This cover closes the electronics end of a robot joint. Heights count along the joint's axis from the point where the housing's rim plane crosses it.

- The rim plane slants by 13°, highest at 0°. The rim is 118.8 mm across outside; its bore is 112.4 mm at the low side and wider elsewhere.
- A foam gasket on the rim needs a gap of 1 mm.
- Four posts with M3 threads end 26 mm up, on a 94 mm circle at 45°, 135°, 225° and 315°.
- A circuit board 106 mm across lies 9 mm up. Its wires rise to 25 mm.
- Rented units get knocked and splashed (IP54), and technicians open the cover often. No screw head may stand proud.
- 3,000 a year.

Knocks, and wires close behind the wall, call for a tough, insulating cover. PC-ABS gives both, and 3,000 a year pays for an injection mould. The mould parts along the slanted rim, with 2° of draft outside and 1° inside.

The cap lands on the four posts, not on the foam, so the posts set the gasket's gap however hard the screws are turned. A lip reaches 1.5 mm into the housing and centres the cap with 0.2 mm of play at the tightest side.

The top is 2.8 mm thick and stands 32 mm up, which leaves 4 mm above the wires. Each screw sits in a well with a 2 mm floor. The four screw holes lie inside the gasket, so under bare heads water standing in a well could seep in above the board, and the cap would miss IP54. Each head therefore sits on a nylon sealing washer, 6 mm across and 0.5 mm thick. The 5.5 mm head presses it onto a ring of floor 1 mm wide round the 3.4 mm hole, and so closes the hole. The well is 4 mm deep, so a 3 mm M3 head on its washer ends 0.5 mm below the surface. The washers go back under the heads each time the cover is opened, and a damaged one is replaced. Fifteen lines of shallow grooves cross the top round a plain diamond; they are 0.8 mm deep and leave 2 mm of wall.

The model, in CadQuery:

```python
"""Large cap. The rim plane crosses the axis at z = 51, so z is the brief's height plus 51 mm."""

import math
import cadquery as cq

# housing
barrel_d = 118
rim_z = 51
bead = 0.4
bore_d = 112.4
# cap
cap_z = 83
cap_wall = 2.8
cap_draft = 2
cap_edge = 5
standoff_r = 47
standoff_at = (45, 135, 225, 315)
standoff = 35
deck_z = 42

RIM_SLANT = 13
BEAD_H = 2.5
CAP_LIP = 1.5
GASKET_GAP = 1
CAP_WELL_D = 6.6
CAP_GROOVE_PITCH, CAP_GROOVE_W, CAP_GROOVE_DEPTH, CAP_GROOVES = 6.5, 2.6, 0.8, 15
CAP_FIELD = (24, 46)
CLEAR = {3: 3.4}


def tan(angle):
    return math.tan(math.radians(angle))


low_rim_z = rim_z - barrel_d / 2 * tan(RIM_SLANT)


def rim_plane(rise=0):
    slant = math.radians(RIM_SLANT)
    return cq.Plane(
        origin=(0, 0, rim_z + rise),
        xDir=(math.cos(slant), 0, math.sin(slant)),
        normal=(-math.sin(slant), 0, math.cos(slant)),
    )


def rim_section(r, rise):
    """A cylinder of radius r, cut along the slanted rim."""
    return cq.Workplane(rim_plane(rise)).ellipse(r / math.cos(math.radians(RIM_SLANT)), r).val()


def cap_dome(r, draft, top, edge):
    """A drafted drum with a rounded edge."""
    foot = low_rim_z - 4
    return (
        cq.Workplane("XZ")
        .polyline([(0, foot), (r + 4 * tan(draft), foot), (r - (top - low_rim_z) * tan(draft), top), (0, top)])
        .close()
        .revolve(360, (0, 0, 0), (0, 1, 0))
        .faces(">Z")
        .edges()
        .fillet(edge)
    )


def standoff_places(r, z):
    """Places on a circle, each with its x pointing outward."""
    return cq.Workplane("XY", origin=(0, 0, z)).polarArray(r, standoff_at[0], 360, len(standoff_at))


r, lip, seat = barrel_d / 2, bore_d / 2 - 0.2, deck_z + standoff
outside = cap_dome(r - 0.4, cap_draft, cap_z, cap_edge)
inside = cap_dome(lip - 1, 1, cap_z - cap_wall, cap_edge / 2)
well, rise = CAP_WELL_D / 2, cap_z - seat

room = inside.cut(
    standoff_places(standoff_r + well + 1, seat)
    .slot2D(2 * CAP_WELL_D + 5, CAP_WELL_D + 3)
    .extrude(rise, taper=-1.5)
)

rim_bead = cq.Solid.makeLoft(
    [rim_section(r + bead, GASKET_GAP), rim_section(r + bead - 0.1, BEAD_H), rim_section(r - 2, BEAD_H + 2.5)], True
)
rim_lip = cq.Solid.makeLoft([rim_section(lip - 0.05, -CAP_LIP), rim_section(lip, GASKET_GAP)], True)

cap = (
    outside.intersect(cq.Workplane(rim_plane(GASKET_GAP + 0.5)).rect(4 * r, 4 * r).extrude(2 * r))
    .union(cq.Workplane(obj=rim_bead))
    .union(cq.Workplane(obj=rim_lip))
    .cut(room)
)

# screw wells, deep enough for a 0.5 mm nylon sealing washer under each head
cap = cap.cut(standoff_places(standoff_r, seat + 2).circle(well).extrude(rise, taper=-1.5))
cap = cap.cut(standoff_places(standoff_r, seat + 2).circle(CLEAR[3] / 2).extrude(-2))

# grooves across the large caps, round a plain diamond
width = CAP_GROOVE_W - 0.6
flare = 2 * (2 * CAP_GROOVE_DEPTH) * tan(20)
for k in range(CAP_GROOVES):
    x = (k - CAP_GROOVES // 2) * CAP_GROOVE_PITCH
    plain = CAP_FIELD[1] * (1 - abs(x) / CAP_FIELD[0])
    for y in (plain + r, -plain - r) if plain > 10 else (0,):
        groove = (
            cq.Workplane("XY", origin=(x, y, cap_z - CAP_GROOVE_DEPTH))
            .rect(width, 2 * r)
            .workplane(offset=2 * CAP_GROOVE_DEPTH)
            .rect(width + flare, 2 * r + flare)
            .loft(ruled=True)
        )
        cap = cap.cut(groove)

result = cap
```
